Each finger of a prosthetic hand, and its thumb, is bent by a worm that must drive a 15-tooth bronze wheel at 15:1 with up to 1.3 N m and, with the motor off, hold 7.4 N m on it without turning back; that is 750 worms a year, in grease. Along the worm's axis, with z 0 level with the wheel's axis 9.68 mm away, a bronze thrust bush of 4 mm bore, chamfered by 0.5 mm at its mouth, and 8 mm flange faces the thread at z -7.2, a plastic bush of 3 mm bore and 3 mm length faces it at z 3.35, and the housing's bore between them is 9.5 mm. The wheel has module 0.7, 20° pressure angle, a pitch radius of 5.27 mm and thickened teeth, and the gearhead's tang, 1.4 mm thick, reaches from z -15.8 to -13, behind an O-ring that seals on a 4 mm shaft at z -11.

Holding without current decides the thread: one start on an 8.1 mm pitch diameter gives a lead of 4.96°, shallow enough to lock. The worm is turned from 420 stainless, hardened so that the bronze wheel wears first, and ground where it runs.

- 7.4 N m on the wheel pushes along the worm with 7.4/0.00527 = 1400 N. A 9.2 mm collar takes this on the bush's flange, at about 46 MPa. A 0.5 mm fillet joins collar and journal, where the section changes most.
- The journals are 3.96 and 2.97 mm, for plain running play. The shoulders leave 0.05 mm end play.
- The thread is 6 mm long, and its outside of 9.2 mm passes the 9.5 mm bore, so the worm goes in from the motor's end.
- The thread is thinner than its gaps, which makes room for the wheel's thick teeth.
- A slot 1.5 mm wide and 2.8 mm deep takes the tang, and lets the worm float free of the gearhead's bearings.

The part in CadQuery (millimetres):

```python
"""Worm."""

import math
import cadquery as cq

MODULE = 0.7
PRESSURE = 20
ADDENDUM = 0.8
DEDENDUM = 1
WORM_D, WORM_Z = 8.1, (-3, 3)
STARTS = {"Worm": 1, "Swivel worm": 4}  # one start locks itself, four can be turned back by hand
WORM_TIP_W = {1: 0.77, 4: 0.7}
WORM_NECK, WORM_TAIL_Z, TANG_T, TANG_Z = 6.4, -15.5, 1.5, -12.7
THRUST_Z, THRUST_JOURNAL, THRUST_R = (-7.2, -6.3), 3.96, 0.5
TIP_BUSH, TIP_BUSH_Z, TIP_JOURNAL = (3, 4.5, 3, 7.5, 0.75), 3.35, 2.97  # its flange takes the thrust of opening
END_PLAY, LEAD_IN = 0.05, 0.3


def turned(profile):
    """A profile of (radius, z), turned about z."""
    return cq.Workplane("XZ").polyline(profile).close().revolve(360, (0, 0, 0), (0, 1, 0))


def lead_angle(starts):
    return math.asin(starts * MODULE / WORM_D)


def worm_lead(starts):
    return math.pi * WORM_D * math.tan(lead_angle(starts))


def flank_angle(starts):
    return round(math.degrees(math.atan(math.tan(math.radians(PRESSURE)) / math.cos(lead_angle(starts)))))


WORM_TIP = WORM_D / 2 + ADDENDUM * MODULE
WORM_ROOT = WORM_D / 2 - DEDENDUM * MODULE
WORM_SHOULDERS, WORM_END = (THRUST_Z[0], TIP_BUSH_Z - END_PLAY), TIP_BUSH_Z + TIP_BUSH[2]
WORM_CORE = [(0, WORM_TAIL_Z), (THRUST_JOURNAL / 2 - LEAD_IN, WORM_TAIL_Z), (THRUST_JOURNAL / 2, WORM_TAIL_Z + LEAD_IN), (THRUST_JOURNAL / 2, THRUST_Z[0]), (WORM_TIP, THRUST_Z[0]), (WORM_TIP, THRUST_Z[1]),
              (WORM_NECK / 2, THRUST_Z[1]), (WORM_NECK / 2, WORM_SHOULDERS[1]), (TIP_JOURNAL / 2, WORM_SHOULDERS[1]),
              (TIP_JOURNAL / 2, WORM_END - LEAD_IN), (TIP_JOURNAL / 2 - LEAD_IN, WORM_END), (0, WORM_END)]
starts = STARTS["Worm"]

lead, top, floor = worm_lead(starts), WORM_TIP + 0.1, WORM_TIP_W[starts] / 2
mouth = floor + (top - WORM_ROOT) * math.tan(math.radians(flank_angle(starts)))
first_turn, last_turn = math.floor((WORM_Z[0] - mouth) / lead), math.ceil((WORM_Z[1] + mouth) / lead)
section = cq.Workplane("XZ").polyline([(WORM_ROOT, -floor), (top, -mouth), (top, mouth), (WORM_ROOT, floor)]).close()
groove = section.sweep(
    cq.Wire.makeHelix(lead, (last_turn - first_turn) * lead, WORM_D / 2), isFrenet=True
).translate((0, 0, first_turn * lead))
slot = [(TANG_T / 2 + LEAD_IN, WORM_TAIL_Z), (TANG_T / 2, WORM_TAIL_Z + LEAD_IN), (TANG_T / 2, TANG_Z)]

worm = cq.Workplane("XY", origin=(0, 0, WORM_Z[0])).circle(WORM_TIP).extrude(WORM_Z[1] - WORM_Z[0])
for start in range(starts):
    worm = worm.cut(groove.rotate((0, 0, 0), (0, 0, 1), 360 * start / starts))

journal_corner = cq.selectors.BoxSelector(
    (-THRUST_JOURNAL, -THRUST_JOURNAL, THRUST_Z[0] - 0.1),
    (THRUST_JOURNAL, THRUST_JOURNAL, THRUST_Z[0] + 0.1),
    boundingbox=True,
)
core = turned(WORM_CORE).edges(journal_corner).fillet(THRUST_R)
worm = worm.union(core)

tang_slot = (
    cq.Workplane("YZ")
    .polyline([*slot, *[(-y, z) for y, z in reversed(slot)]])
    .close()
    .extrude(WORM_D / 2, both=True)
)
worm = worm.cut(tang_slot)  # for the gearhead's tang

result = worm
```
